- Carries the turn from a fixed servo's coupling down to a spline housing in a placement head, while a shaft slides in and out of it.
- Datum: the housing's upper face, y up.
- Below: a 9 H7 socket, 12 mm deep, for a permanent joint.
- Above: a coupling with a 5 mm bore begins at y 89.5. It takes 5.5 mm of shaft, held by a set screw.
- The sliding shaft is 6 mm in diameter and rises to y 40 at most, with strokes of 50 mm. The air it displaces must not be forced through the greased spline below.
- The tube passes through a 14 mm hole at y 27 to 34.
- Torque: 0.11 N m peak, reversing.
- Yearly need: 800.

A 10 mm outside diameter passes the 14 mm hole with 2 mm all round and lets me turn the part from 10 mm bar without touching most of its surface. I use 303 stainless, which cuts well and doesn't rust.

The lower end is a spigot 11 mm long, made 0.03 mm over its 9 mm socket and pressed in up to its shoulder. The bore is 7 mm, half a millimetre clear of the shaft all round, and ends 2.5 mm above the shaft's highest point. Above that the bar stays solid up to the 5 mm stub, whose flat takes the coupling's set screw. The peak torque puts only about 5 MPa of shear on that stub.

A closed bore would act as a pump, moving up to 1.4 cm³ at each stroke. So a 2 mm hole through the wall, 31 mm above the housing, lets it breathe.

The part in OpenSCAD (millimetres):

```openscad
/*
Turn tube.

It stands on z = 0, its lower end, 11 mm below the housing's upper face; z is the brief's y plus 11.
HOUSING_END, TUBE_Y, TUBE_STEP, TUBE_END and VENT_Y are places along the head, where the housing's upper face is at 184.
*/

$fn = 96;

PLAY = 0.03;  // of pilots and slip fits, taken off the pilot or added to the bore
LEAD_IN = 0.3;
FRAME_L = 213;
SHAFT_D = 5;
SHAFT_FLAT = 2;
HOUSING_END = 184;
TUBE_D = 10;
TUBE_BORE = 7;
TUBE_DEPTH = 53.5;
TUBE_FIT_D = 9;
TUBE_FIT_L = 11;
TUBE_PRESS = 0.03;
TUBE_Y = HOUSING_END - TUBE_FIT_L;
TUBE_STEP = 273;
TUBE_END = 279;
TUBE_L = TUBE_END - TUBE_Y;
TUBE_FLAT_L = 5.5;
VENT_D = 2;
VENT_Y = FRAME_L + 2;  // the room behind the spline shaft breathes through the tube's wall, within the 14 mm hole that the tube passes
eps = 0.01;

// A body of revolution about z through [diameter, z].
module turned(profile) {
    rotate_extrude()
        polygon([for (p = profile) [p[0] / 2, p[1]]]);
}

// A blind hole up from z = 0, with the drill's point.
module drilled(d, depth) {
    turned([[0, -eps], [d, -eps], [d, depth], [0, depth + d / 2 / tan(59)]]);
}

TUBE_OUTSIDE = [
    [TUBE_FIT_D - 0.4, 0],
    [TUBE_FIT_D + TUBE_PRESS, 0.8],
    [TUBE_FIT_D + TUBE_PRESS, TUBE_FIT_L],
    [TUBE_D, TUBE_FIT_L],
    [TUBE_D, TUBE_STEP - TUBE_Y - 0.5],
    [TUBE_D - 1, TUBE_STEP - TUBE_Y],
    [SHAFT_D - PLAY, TUBE_STEP - TUBE_Y],
    [SHAFT_D - PLAY, TUBE_L - LEAD_IN],
    [SHAFT_D - PLAY - 2 * LEAD_IN, TUBE_L]
];

module tube() {
    difference() {
        turned(concat(TUBE_OUTSIDE, [[0, TUBE_L], [0, 0]]));

        drilled(TUBE_BORE, TUBE_DEPTH);

        // vent, through one wall
        translate([0, 0, VENT_Y - TUBE_Y])
            rotate([0, 90, 0])
                cylinder(d = VENT_D, h = TUBE_D);

        // flat on the shaft end
        translate([SHAFT_FLAT, -SHAFT_D, TUBE_L - TUBE_FLAT_L])
            cube([1, 2 * SHAFT_D, TUBE_FLAT_L + eps]);
    }
}

tube();
```
